The engine is cranked through this wheel, which takes its torque from a freewheel bolted on top. Depths run down from its top face, which stands against a shoulder of the shaft.
- Shaft seat 20.03 mm; a retaining ring at 17.5 mm deep; a 6 mm key, 2.5 mm proud.
- Mesh centred 13 mm deep: 46 teeth, module 2, shift +0.5, 20 degrees. Torque 40 N m, stalls 80 N m.
- The freewheel's housing sits on the top face. Its 83 mm register reaches 3 mm down, and its 97 mm rim with a rolled edge reaches 3.8 mm down.
- Three M8 screws on a 66 mm circle reach 11.5 mm deep.
- A standing hub, 32 mm inside and 45 mm outside, runs on the top face. Oil must get from inside it to outside.
- Three loose rollers also stand on that face.
- Mass: 0.7 kg at most.
- Yearly need: 30,000, for use in engine oil.

Teeth and top face both have to be hard, so the wheel is forged in 16MnCr5, carburised and ground.

The teeth are 9 mm wide. At 40 N m they carry 40 / 0.046 = 870 N. Above them a spigot of 82.97 mm rises 8.5 mm, which centres the housing and keeps its rolled edge 4.7 mm clear of the teeth.

The bore is 20 mm and 17.5 mm long, filling the seat from shoulder to ring, so the press fit steadies the wheel over most of its length.

A forged recess 6 mm deep in the underside saves about 170 g; the wheel weighs about 0.61 kg. It has 7 degrees of draft and 3 mm radii. The 11.5 mm left above it gives the M8 threads almost one and a half diameters. The threads are cut before hardening and kept soft.

Three slots in the top face, 3 mm wide and 0.8 mm deep, pass right under the hub and let the oil out.

CAD program (CadQuery, mm):

```python
"""Lower gear. z runs up from its underside; the top face, from which the brief's depths run down, is at z = 17.5."""

import cadquery as cq
from math import acos, atan, cos, hypot, pi, radians, sin, sqrt, tan

PRESSURE_ANGLE = 20
MODULE, COUNT, SHIFT, TIP_D, BACKLASH = 2, 46, 0.5, 98, 0.1
EDGE, ROOT_R = 0.5, 1  # usual chamfer, and radius at a shoulder
FORGE_R, DRAFT = 3, 7  # inside radius and draft of forged faces
SCREW_D = 8
KEY_W = 6
KEYWAY_HUB = 2.8
KEYWAY_R = 0.25
LOWER_Z = 11.5  # height of the wheel's underside above the shaft's lower end
SEAT_Z = 29  # height of its top face, at the shaft's shoulder, above that same end
HUB_BORE = 20  # H6
LOWER_H = SEAT_Z - LOWER_Z
LOWER_W, TOOTH_CHAMFER, TOOTH_TURN = 9, 0.7, -1.5
LOWER_HUB_D, LOWER_RECESS_D, LOWER_WEB_Z = 34, 78, 6
SLOT_W, SLOT_DEPTH, SLOT_FROM, SLOT_TO, SLOT_ANGLE = 3, 0.8, 14.5, 22, 60  # lead the oil under the race hub
REGISTER_D = 83  # centres the housing
SPIGOT_D = REGISTER_D - 0.03
ROLLERS = 3
SCREW_CIRCLE = 66
CLUTCH_TURN = 167
SHAFT_TURN = 273


def polar(radius, angle):
    return radius * cos(angle), radius * sin(angle)


def half_tooth(radius):
    """Half the angle that a tooth takes up at this radius."""
    pressure = radians(PRESSURE_ANGLE)
    pitch_r = MODULE * COUNT / 2
    thick = MODULE * (pi / 2 + 2 * SHIFT * tan(pressure)) - BACKLASH
    roll = acos(min(1, pitch_r * cos(pressure) / radius))
    return thick / (2 * pitch_r) + tan(pressure) - pressure - tan(roll) + roll


def tooth_gap():
    """Outline of one gap of a hobbed wheel, centred on +x. Flanks are involutes, rounded into the root."""
    root_r, end_r = MODULE * (COUNT / 2 + SHIFT - 1.25), TIP_D / 2 + 0.2
    base_r = MODULE * COUNT / 2 * cos(radians(PRESSURE_ANGLE))
    fillet_r = 0.2 * MODULE

    # an involute's normals touch the base circle, and the fillet's centre lies on one of them
    reach = sqrt((root_r + fillet_r) ** 2 - base_r**2)
    start_r = hypot(base_r, reach - fillet_r)
    start_angle = pi / COUNT - half_tooth(start_r)
    root_angle = start_angle + atan((reach - fillet_r) / base_r) - atan(reach / base_r)

    radii = [start_r + (end_r - start_r) * (k / 6) ** 2 for k in range(7)]
    flank = [polar(r, pi / COUNT - half_tooth(r)) for r in radii]
    opposite = [(x, -y) for x, y in reversed(flank)]
    return (
        cq.Workplane("XY")
        .moveTo(*polar(root_r, -root_angle))
        .threePointArc((root_r, 0), polar(root_r, root_angle))
        .tangentArcPoint(flank[0], relative=False)
        .spline(flank[1:], includeCurrent=True)
        .threePointArc((end_r, 0), opposite[0])
        .spline(opposite[1:], includeCurrent=True)
        .tangentArcPoint(polar(root_r, -root_angle), relative=False)
        .close()
    )


def corner(body, *points):
    """The body's round edges through these points (radius, z) of its section."""
    return body.edges("%CIRCLE").filter(
        lambda e: any(hypot(e.radius() - r, e.Center().z - z) < 1e-3 for r, z in points)
    )


bore_r, hub_r, recess_r = HUB_BORE / 2, LOWER_HUB_D / 2, LOWER_RECESS_D / 2
tip_r, spigot_r = TIP_D / 2, SPIGOT_D / 2
lean = LOWER_WEB_Z * tan(radians(DRAFT))
floor = (hub_r + lean, LOWER_WEB_Z), (recess_r - lean, LOWER_WEB_Z)

gear = (
    cq.Workplane("XZ")
    .polyline([(bore_r, 0), (hub_r, 0), *floor, (recess_r, 0), (tip_r, 0), (tip_r, LOWER_W),
               (spigot_r, LOWER_W), (spigot_r, LOWER_H), (bore_r, LOWER_H)])
    .close()
    .revolve(360, (0, 0, 0), (0, 1, 0))
)
gear = corner(gear, *floor).fillet(FORGE_R)
gear = corner(gear, (spigot_r, LOWER_W)).fillet(ROOT_R)
gear = corner(gear, (tip_r, 0), (tip_r, LOWER_W)).chamfer(TOOTH_CHAMFER)
gear = corner(gear, (spigot_r, LOWER_H), (bore_r, LOWER_H)).chamfer(EDGE)

gap = tooth_gap().extrude(LOWER_W).val()
gaps = (
    cq.Workplane("XY")
    .polarArray(0, 180 / COUNT + TOOTH_TURN, 360, COUNT)
    .eachpoint(lambda loc: gap.moved(loc))
)

# keyway, turned to meet the shaft's
keyway = (
    cq.Workplane("XY")
    .box(HUB_BORE / 2 + KEYWAY_HUB, KEY_W, LOWER_H, centered=(False, True, False))
    .edges("|Z")
    .fillet(KEYWAY_R)
    .rotate((0, 0, 0), (0, 0, 1), SHAFT_TURN - CLUTCH_TURN)
)

screws = (
    cq.Workplane("XY")
    .polarArray(SCREW_CIRCLE / 2, 0, 360, ROLLERS)
    .circle(SCREW_D / 2)  # M8
    .extrude(LOWER_H)
)

slots = (
    cq.Workplane("XY", origin=(0, 0, LOWER_H))
    .polarArray((SLOT_FROM + SLOT_TO) / 2, SLOT_ANGLE, 360, ROLLERS)
    .slot2D(SLOT_TO - SLOT_FROM + SLOT_W, SLOT_W)
    .extrude(-SLOT_DEPTH)
)

result = gear.cut(gaps).cut(keyway).cut(screws).cut(slots)
```
